Design the bladed rotor of a 60 mm server fan: about 26 l/s in free air at 12,000 rpm, turning anticlockwise seen from the inlet. Sizes in mm from the fan's inlet face, Z with the air.

- Duct: radius 28.95 at Z5, narrowing to 28.45 at Z34. Ten fixed vanes start at Z26.
- Inlet guard: its back is at Z−0.7. Keep 2 clear.
- Steel rotor cup: Ø32 outside, 0.8 thick, corner radius 3.2, Z4–24.5, open to the rear. Its floor has a Ø7 centre hole and six Ø3 holes at radius 9.5. The blades are driven from it with 0.012 N·m.
- Shaft: Ø3, from Z3.5, its first 4 knurled to Ø3.2.
- Magnet ring: 30.3 x 27, must seat in the cup at Z9.5.
- Preload spring: Ø4.2, pushes on the part at Z9.
- Motor air leaves through the front. Behind, the Ø35 motor seat starts at Z26.
- V-0; 40 °C air; 200,000 yearly.

At 35 m/s tip speed the blades must stay stiff and true, so the part is PBT-GF30 V0, moulded over cup and shaft in one shot and then balanced.

- **Blades:** seven, to 28 mm radius, which leaves 0.7 mm or more to the drafted duct. Seven blades and ten vanes share no factor, so only one pair lines up at a time. The blades lie flatter toward the tip, about 48° from the axis, because the tip moves fastest. They don't overlap along the axis, so the mould simply opens.
- **Hub:** 35 mm, flush with the motor seat behind it, with a 3 mm rounded nose.
- **Drive:** plastic passes through the cup's centre hole and three of its six small holes as keys. The other three stay open as vents.
- **Inside:** three ledges stop the magnet at Z9.5. A tapered nave grips the shaft's knurl and ends at Z9 as the spring's seat.

The model, in CadQuery:

```python
"""Impeller. Seven blades with curved, swept edges, on a hub that is moulded over cup and shaft; it turns anticlockwise, seen from the inlet."""

from math import radians, tan
import cadquery as cq

DRAFT = 0.5
FAN_L = 38
BLADES, BLADE_PHASE, TIP_R = 7, 7.5, 28
BLADE = [(15, (-4.2, 6.8), (3.3, 22), 1.2, 1.5), (19.5, (-6.8, 5.4), (6.8, 21.3), 1.2, 1.3),
         (24, (-7.9, 4.3), (8.4, 19.8), 1.2, 1.2), (28.5, (-7.6, 3.5), (7.6, 17), 1, 1.1)]
SHUT_OFF, SHUT_LEAD, LEAN = 3, 0.9, 0.25  # the mould's parting beside a blade, and the draft of hub and duct
HUB_D, HUB_R = 35, 3
HUB_Z, HUB_END = 2.5, 24.5
CUP_D, CUP_T, CUP_Z, CUP_R, CUP_HOLE = 32, 0.8, 4, 3.2, 7
HUB_VENTS, HUB_VENT_R, HUB_VENT_D, HUB_VENT_PHASE = 3, 9.5, 3, 90
NAVE_D, NAVE_END, NAVE_TAPER = 9, 9, 10
MAGNET_BORE = 27
MAGNET_Z = 9.5
LEDGE_T, LEDGE_FOOT = 1.6, 1.2
SHAFT_D, SHAFT_Z, SHAFT_L, CHAMFER = 3, 3.5, 33.5, 0.3
KNURL_D, KNURL_L = 3.2, 4
JOURNAL_D = SHAFT_D - 0.01


def turned(points):
    """A body of revolution about Z from (radius, z) points."""
    return cq.Workplane("XZ").polyline(points).close().revolve(360, (0, 0, 0), (0, 1, 0))


def camber_line(lead, trail, camber):
    """Three points across the air's way and along it; the line steepens downstream."""
    start, end = cq.Vector(*lead), cq.Vector(*trail)
    way = 1 if start.x > end.x else -1
    bow = cq.Vector(0, 0, way).cross((end - start).normalized()) * camber
    middle = (start + end) * 0.5 + bow
    return [(p.x, p.y) for p in (start, middle, end)]


def aerofoil(sections):
    wires = []
    for r, *line, thickness in sections:
        start, middle, end = camber_line(*line)
        slot = (
            cq.Workplane("YZ", origin=(r, 0, 0))
            .moveTo(*start)
            .threePointArc(middle, end)
            .offset2D(thickness / 2)
        )
        wires.append(slot.val())
    return cq.Workplane(obj=cq.Solid.makeLoft(wires))


def behind(sections, z):
    """The room downstream of a blade as far as z, which the mould's rear half fills."""
    wires = []
    for r, *line, _ in sections:
        start, middle, end = camber_line(*line)
        way = 1 if start[0] > end[0] else -1
        lead, trail = [(x + side * (SHUT_LEAD + (z - y) * tan(radians(SHUT_OFF))), z)
                       for (x, y), side in ((start, way), (end, -way))]
        outline = (
            cq.Workplane("YZ", origin=(r, 0, 0))
            .moveTo(*start)
            .threePointArc(middle, end)
            .lineTo(end[0] - way * SHUT_LEAD, end[1])
            .lineTo(*trail)
            .lineTo(*lead)
            .lineTo(start[0] + way * SHUT_LEAD, start[1])
            .close()
        )
        wires.append(outline.val())
    return cq.Workplane(obj=cq.Solid.makeLoft(wires))


def cup_body(inset):
    """What the rotor cup's outside (inset 0) or inside (inset CUP_T) encloses."""
    return (
        cq.Workplane(origin=(0, 0, CUP_Z + inset))
        .circle(CUP_D / 2 - inset)
        .extrude(HUB_END - CUP_Z - inset)
        .faces("<Z").edges()
        .fillet(CUP_R - inset)
    )


def make_shaft():
    """Its knurled end lies in the impeller's nave; the bearings sit on the ground part."""
    knurl = (
        cq.Workplane(origin=(0, 0, SHAFT_Z))
        .circle(KNURL_D / 2)
        .extrude(KNURL_L)
        .faces("<Z").edges()
        .chamfer(CHAMFER)
    )
    journal = (
        cq.Workplane(origin=(0, 0, SHAFT_Z + KNURL_L))
        .circle(JOURNAL_D / 2)
        .extrude(SHAFT_L - KNURL_L)
    )
    return knurl.union(journal)


def around(body, count, phase):
    """Copies of a body, evenly spaced about Z."""
    return [body.rotate((0, 0, 0), (0, 0, 1), phase + i * 360 / count) for i in range(count)]


blade = aerofoil(BLADE).intersect(
    cq.Workplane().circle(TIP_R).circle((HUB_D + CUP_D) / 4).extrude(FAN_L)
)
r = HUB_D / 2
# behind a blade, the hub is drafted the other way
relief = behind(BLADE, HUB_END).intersect(
    turned([(r - LEAN, HUB_Z), (TIP_R, HUB_Z), (TIP_R, HUB_END), (r - 2 * LEAN, HUB_END)])
)
floor = CUP_Z + CUP_T
# it runs from a key to the cup's wall, and the magnet seats on it
ledge = (
    cq.Workplane(origin=(0, 0, floor))
    .center(CUP_D / 4, 0)
    .rect(CUP_D / 2, LEDGE_T)
    .extrude(MAGNET_Z - floor, taper=2 * DRAFT)
    .intersect(cup_body(CUP_T))
    .cut(turned([(0, floor), (HUB_VENT_R - HUB_VENT_D, floor), (HUB_VENT_R - HUB_VENT_D / 2, floor + LEDGE_FOOT),
                 (MAGNET_BORE / 2 - LEDGE_FOOT, floor + LEDGE_FOOT), (MAGNET_BORE / 2, MAGNET_Z), (0, MAGNET_Z)]))
)

impeller = (
    turned([(0, HUB_Z), (r - LEAN, HUB_Z), (r, HUB_END), (0, HUB_END)])
    .faces("<Z").edges()
    .fillet(HUB_R)
    .cut(cup_body(0))
)
# keys and nave pass through the cup's floor
impeller = impeller.union(
    cq.Workplane(origin=(0, 0, CUP_Z)).circle(CUP_HOLE / 2).extrude(CUP_T)
).union(
    cq.Workplane(origin=(0, 0, CUP_Z))
    .polarArray(HUB_VENT_R, HUB_VENT_PHASE + 180 / HUB_VENTS, 360, HUB_VENTS)
    .circle(HUB_VENT_D / 2)
    .extrude(CUP_T)
)
# the motor's cooling air leaves here
impeller = impeller.cut(
    cq.Workplane()
    .polarArray(HUB_VENT_R, HUB_VENT_PHASE, 360, HUB_VENTS)
    .circle(HUB_VENT_D / 2)
    .extrude(HUB_END)
)
for body in around(ledge, HUB_VENTS, HUB_VENT_PHASE + 180 / HUB_VENTS):
    impeller = impeller.union(body)
nave = (
    cq.Workplane(origin=(0, 0, floor))
    .circle(NAVE_D / 2)
    .extrude(NAVE_END - floor, taper=NAVE_TAPER)
)
impeller = impeller.union(nave).cut(make_shaft())
for body in around(relief, BLADES, BLADE_PHASE):
    impeller = impeller.cut(body)
for body in around(blade, BLADES, BLADE_PHASE):
    impeller = impeller.union(body)

result = impeller
```
